Keeps a hinge pin in its fork on a worn camera arm, and finishes the lower end of the joint.

- Datum: the end face of the pin, which is hardened steel, 10 mm in diameter, with an M6 thread 11 mm deep.
- The fork's boss is 20 mm across, and its face lies 0.2 mm behind the datum. A needle bearing, 14 mm outside, is flush with that face.
- The part must seat on the pin and leave the fork free to turn.
- It holds little more than the pin's own weight, plus knocks.
- Clothing and cables slide past it.
- Sweat and rain; 2,400 a year.

With so little to hold, this screw can be light. I turn it from 7075, which is strong enough for an M6 thread, and anodise it against sweat.

Its head is 19 mm across, so it covers the bearing and stays within the 20 mm boss. The flat underside seats on the pin's end and stands 0.2 mm off the fork. From a 1 mm rim the head slopes to 8 mm across at 5.5 mm high, so cloth and cables slide off.

Under the head a neck 4.6 mm across and 1.6 long clears the end of the thread, which lets the head seat fully. The threaded end reaches 9.5 mm in and stops short of the hole's bottom.

A 4 mm hexagon socket, 3 mm deep, drives it; thread locker keeps it in place.

The model, in CadQuery:

```python
"""Axle screw."""

import math
import cadquery as cq

# Half section of the head, neck and shank, as (radius, z)
profile = [
    (0, 5.5),
    (8 / 2, 5.5),
    (19 / 2, 1),
    (19 / 2, 0),
    (4.6 / 2, 0),
    (4.6 / 2, -1.6),
    (6 / 2, -1.6),
    (6 / 2, -8.8),
    (4.6 / 2, -9.5),
    (0, -9.5),
]
screw = cq.Workplane("XZ").polyline(profile).close().revolve(360, (0, 0, 0), (0, 1, 0))

# A broached hexagon socket over its pilot hole.
across, top, depth = 4, 5.5, 3
screw = (
    screw.copyWorkplane(cq.Workplane("XY", origin=(0, 0, top)))
    .polygon(6, 2 * across / math.sqrt(3))
    .cutBlind(-depth)
    .copyWorkplane(cq.Workplane("XY", origin=(0, 0, top)))
    .circle(across / 2)
    .cutBlind(-(depth + 0.6))
)

result = screw
```
